The foot is the crutch's only contact with the floor. It must grip on wet tiles and roll forward as the user swings past.

Datum: the lower end of the crutch's tube, z up.

- Tube: 30 mm outside; it brings down 1,335 N.
- Washer under the tube's end: 30 mm across, 1 mm thick.
- A stiff core directly under the washer spreads the load: a plate 54 × 34 × 3 mm, long side along the walking direction, with ribs below. Its underside is curved along the walk on a radius of 47 mm, and is lowest 11 mm under the datum.
- The next part on the tube comes down to 94 mm above the datum.
- Rules: base at least 35 mm across; at least 10 mm from tube to floor; tube inside more than half of the foot's height.
- It stays on by itself, yet can be replaced when worn.

30,000 a year.

Natural rubber grips wet floors and stretches enough to hold on by itself: the bore is 28 mm for a 30 mm tube. It is moulded round the core, so that the two cannot part.

The sole is a cylinder of 58 mm radius across the walking direction, concentric with the core's underside. That leaves 11 mm of rubber below the core all along the roll. The foot is about 76 mm long and 44 mm wide at the base, and narrows to a round neck of 41.5 mm.

At 60 mm high it takes in 38 mm of tube, 63%, and leaves 22 mm between tube and floor; all three rules are met. Grooves 2.5 mm wide and deep run along the sole and, on the inner ribs, across it, to let water out. A groove at the bottom of the bore, 1 mm narrower than the washer, grips it when the tube is pulled out.

The part in FreeCAD (millimetres):

```python
"""Foot. Here z = 0 is the floor; the tube's lower end, the brief's datum, is at z = 22."""

import FreeCAD as App
import Part
from FreeCAD import Vector
from math import copysign, cos, radians, sin, tan

DRAFT = 1
FOOT_H, FOOT_TOP, FOOT_EDGE, FOOT_L, SOLE_R = 60, 41.5, 1.2, 88, 58
FOOT_W, FOOT_BORE, TUBE_Z = 44, 28, 22  # the bore is stretched over a 30 mm tube
TREADS, SIPES, TREAD_W, TREAD_DEEP, TREAD_PITCH = 4, 6, 2.5, 2.5, 9
WASHER_D = 30
WASHER_T = 1
CORE_L, CORE_W, CORE_T, CORE_R, SOLE_T = 54, 34, 3, 8, 11
CORE_RIBS, CORE_RIB, CORE_RIB_PITCH = 4, 2.5, 8.5
CORE_Z = TUBE_Z - WASHER_T


def spread(count, pitch):
    """Evenly spaced positions, centred on 0."""
    return [(i - (count - 1) / 2) * pitch for i in range(count)]


def oval(z, a, b, fullness):
    """A smooth section: fullness 2 is an ellipse, more is squarer."""
    turns = [(cos(radians(t)), sin(radians(t))) for t in range(-90, 270, 15)]
    unit = [[copysign(round(abs(v), 9) ** (2 / fullness), v) for v in turn] for turn in turns]
    points = [Vector(a * u, b * v, z) for u, v in unit]
    curve = Part.BSplineCurve()
    curve.interpolate(Points=points, PeriodicFlag=True)
    return Part.Wire([curve.toShape()])


def across(radius):
    """A cylinder across the foot, about the axis of the sole's curve."""
    return Part.makeCylinder(radius, 2 * FOOT_W, Vector(0, -FOOT_W, SOLE_R), Vector(0, 1, 0))


def core_body():
    bottom = CORE_Z - CORE_T
    plate = Part.makeBox(CORE_L, CORE_W, CORE_T, Vector(-CORE_L / 2, -CORE_W / 2, bottom))
    corners = [e for e in plate.Edges if abs(e.tangentAt(e.FirstParameter).z) > 0.99]
    plate = plate.makeFillet(CORE_R, corners)
    # the ribs narrow downwards
    wide = CORE_RIB / 2
    narrow = wide - CORE_Z * tan(radians(DRAFT))
    x = -(CORE_L - 4) / 2
    ribs = []
    for y in spread(CORE_RIBS, CORE_RIB_PITCH):
        profile = Part.makePolygon([
            Vector(x, y - wide, bottom),
            Vector(x, y + wide, bottom),
            Vector(x, y + narrow, bottom - CORE_Z),
            Vector(x, y - narrow, bottom - CORE_Z),
            Vector(x, y - wide, bottom),
        ])
        ribs.append(Part.Face(profile).extrude(Vector(CORE_L - 4, 0, 0)))
    return plate.multiFuse(ribs).common(across(SOLE_R - SOLE_T))


def sipes():
    """Grooves across the sole's inner ribs."""
    length = (TREADS - 1) * TREAD_PITCH
    bars = [
        Part.makeBox(TREAD_W, length, FOOT_H / 3, Vector(x - TREAD_W / 2, -length / 2, 0))
        for x in spread(SIPES, TREAD_PITCH)
    ]
    return Part.makeCompound(bars).cut(across(SOLE_R - TREAD_DEEP))


def treads():
    """Grooves along the sole."""
    bars = [
        Part.makeBox(
            FOOT_L, TREAD_W, FOOT_H / 3 + TREAD_DEEP,
            Vector(-FOOT_L / 2, y - TREAD_W / 2, -TREAD_DEEP),
        )
        for y in spread(TREADS, TREAD_PITCH)
    ]
    return Part.makeCompound(bars).cut(across(SOLE_R - TREAD_DEEP))


sections = [(-1, FOOT_L, FOOT_W, 3.5), (FOOT_H - 1.5, FOOT_TOP - 1, FOOT_TOP - 1, 2)]
foot = Part.makeLoft([oval(z, l / 2, w / 2, full) for z, l, w, full in sections], True)
foot = foot.common(across(SOLE_R))
sole = [f for f in foot.Faces if isinstance(f.Surface, Part.Cylinder)][0]
foot = foot.makeFillet(FOOT_EDGE, sole.Edges)

collar = Part.makeCylinder(FOOT_TOP / 2, FOOT_H / 3, Vector(0, 0, FOOT_H * 2 / 3))
rim = [e for e in collar.Edges if e.CenterOfMass.z > FOOT_H - FOOT_EDGE]
foot = foot.fuse(collar.makeFillet(FOOT_EDGE, rim))

foot = foot.cut(treads()).cut(sipes())

bore = Part.makeCylinder(FOOT_BORE / 2, FOOT_H, Vector(0, 0, CORE_Z))
# a groove that grips the washer
groove = Part.makeCylinder(WASHER_D / 2 - 0.5, WASHER_T, Vector(0, 0, CORE_Z))
foot = foot.cut(bore).cut(groove).cut(core_body())

result = foot
Part.show(result)
```
